Each of a satellite's four reaction wheels runs in a case sealed by a spun cover, and this part must hold the cover's 1.5 mm flange evenly on its O-ring. From the wheel's axis, the base's rim ends at radius 130 and has twelve M4 threads at radius 124; the O-ring, 2 thick in a 1.6 groove, lies at radius 116. The cover's wall rises at radius 111.5, with a 3 mm bend into the flange. In orbit 0.1 bar inside pushes the cover off with about 420 N. Four are needed a year.

The 1.5 mm flange alone would lift between screws that stand 65 apart, and the seal would leak there. A flat ring 5 thick bridges those gaps: for equal width it is 37 times as stiff as the flange. The gas load is only 35 N a screw, so stiffness sets the thickness, not strength.

The bore is 230. That clears the cover's bend, which ends at radius 114.5, by 0.5, and still puts metal over the centre of the O-ring at 116. The outside is 260, flush with the base. Twelve 4.5 holes match the threads.

I cut it by laser from 6061 plate, drill the holes in a jig and leave it bare. It has no step or groove, so no turning is needed.

The model, in FreeCAD:

```python
"""Cover clamp. Holds the cover's thin flange down on the O-ring."""

import math

import FreeCAD as App
import Part
from FreeCAD import Vector

CLEARANCE = {3: 3.4, 4: 4.5, 5: 5.5, 6: 6.6, 8: 9, 10: 11}
WHEEL_R = 130
COVER_T = 1.5
WHEEL_CLAMP = (115, 5)


def ring(radius, count, z, start=0):
    angles = [math.radians(start + 360 * k / count) for k in range(count)]
    return [Vector(radius * math.cos(a), radius * math.sin(a), z) for a in angles]


def hole(d, depth, *seats):
    return [Part.makeCylinder(d / 2, depth, seat, Vector(0, 0, -1)) for seat in seats]


clamp = Part.makeCylinder(WHEEL_R, WHEEL_CLAMP[1])
clamp = clamp.cut(Part.makeCylinder(WHEEL_CLAMP[0], WHEEL_CLAMP[1]))
clamp = clamp.cut(hole(CLEARANCE[4], COVER_T + WHEEL_CLAMP[1], *ring(124, 12, WHEEL_CLAMP[1])))

result = clamp
Part.show(result)
```
